An encoder rides on the end of a motor's shaft. Its body must not turn, yet must follow the shaft's small wobble. This part links it to the motor's end shield. The datum is the shaft axis and the top of the shield's two posts.

- Posts: M3 threads at 21.5 mm either side, on the x axis.
- Encoder: two pads, 5 mm across, with M2 threads at 14 mm either side, on the y axis. They hold the encoder's body 1 mm off this part.
- Sideways runout and float of 0.03 mm may load the encoder's bearings with no more than 5 N.
- Stiffness against turning: at least 1,000 N m/rad.
- The encoder is turned up to 3° each way at assembly, then locked.
- The shaft, 9 mm across, turns in the middle. The encoder's 12 mm hub starts 2 mm above the datum.
- Room: a 54.5 mm bore.
- Endless small movements, warm air.
- 20,000 a year.

Soft sideways but stiff in twist suggests a cross coupling, and one flat sheet can hold all of it. A middle plate hangs on four leaves from the posts, and the encoder on four more at right angles. Each set gives way in one direction.

The leaves are 0.7 mm wide in 0.3 mm hard 301 strip, which springs without setting and doesn't rust. I estimate 120 N/mm in the stiffer direction, so 0.03 mm gives 120 × 0.03 = 3.6 N. The estimate against turning is 1,260 N m/rad. Both should be measured.

Slits of 1.2 mm free the leaves, and 0.5 mm radii at their roots spread the stress. The ears have 3.4 mm slots that give the 3° each way. A 13 mm bore clears the shaft.

Stamping pierces the slits first and blanks the outline last, located by the bore.

The model, in CadQuery:

```python
"""Encoder tether. A cross coupling cut in one sheet. A stiff middle plate hangs on four leaves from the shield, and the encoder on four more from the plate.

It takes 120 N/mm one way and 80 the other, and 1,260 N m/rad against turning. The slots in its ears set the commutation angle."""

import cadquery as cq
from math import cos, radians, sin

M3_CLEAR = 3.4
ENCODER_SCREW_R = 14
TETHER_T = 0.3
TETHER_R = 21.5
TETHER_SWING = 6
LEAF_W, LEAF_X, LEAF_REACH, SLIT_W, TETHER_BORE, TETHER_EAR_W = 0.7, 19.3, 12.3, 1.2, 13, 8


def polar(r, angle):
    return r * cos(radians(angle)), r * sin(radians(angle))


def circle_of(r, count, start=0):
    return [polar(r, start + 360 * k / count) for k in range(count)]


TETHER_POSTS, ENCODER_SCREWS = circle_of(TETHER_R, 2), circle_of(ENCODER_SCREW_R, 2, 90)

x, y = LEAF_X - LEAF_W / 2, ENCODER_SCREW_R - LEAF_W / 2

ears = (
    cq.Workplane("XY")
    .rarray(2 * x + 5.5, 1, 2, 1)
    .box(5.5, TETHER_EAR_W, TETHER_T, centered=(True, True, False))
    .edges("|Z")
    .fillet(0.3)
)

plate = (
    cq.Workplane("XY")
    .box(2 * (x + LEAF_W), 2 * (y + LEAF_W), TETHER_T, centered=(True, True, False))
    .edges("|Z")
    .fillet(1.5)
    .rarray(2 * x - SLIT_W, 1, 2, 1)
    .slot2D(2 * LEAF_REACH, SLIT_W, 90)
    .cutBlind(TETHER_T)
    .rarray(1, 2 * y - SLIT_W, 1, 2)
    .slot2D(2 * LEAF_REACH, SLIT_W)
    .cutBlind(TETHER_T)
    .pushPoints(ENCODER_SCREWS)
    .circle(2.5 + SLIT_W)
    .cutBlind(TETHER_T)
    .pushPoints(ENCODER_SCREWS)
    .rect(2 * (3.5 + SLIT_W), LEAF_W)
    .extrude(TETHER_T)
    .pushPoints(ENCODER_SCREWS)
    .circle(2.5)
    .extrude(TETHER_T)
    .pushPoints(ENCODER_SCREWS)
    .circle(2.2 / 2)
    .cutBlind(TETHER_T)
    .union(ears)
    .pushPoints(TETHER_POSTS)
    .slot2D(2 * TETHER_R * sin(radians(TETHER_SWING / 2)) + M3_CLEAR, M3_CLEAR, 90)
    .cutBlind(TETHER_T)
    .pushPoints([(0, 0)])
    .circle(TETHER_BORE / 2)
    .cutBlind(TETHER_T)
)

roots = [(x + LEAF_W, TETHER_EAR_W / 2), (2.5, y), (2.5, y + LEAF_W), (2.5 + SLIT_W, y - SLIT_W)]
corners = [
    plate.edges("|Z").edges(cq.selectors.NearestToPointSelector((i * u, j * v, TETHER_T / 2))).val()
    for u, v in roots
    for i in (-1, 1)
    for j in (-1, 1)
]

result = plate.newObject(corners).fillet(0.5)
```
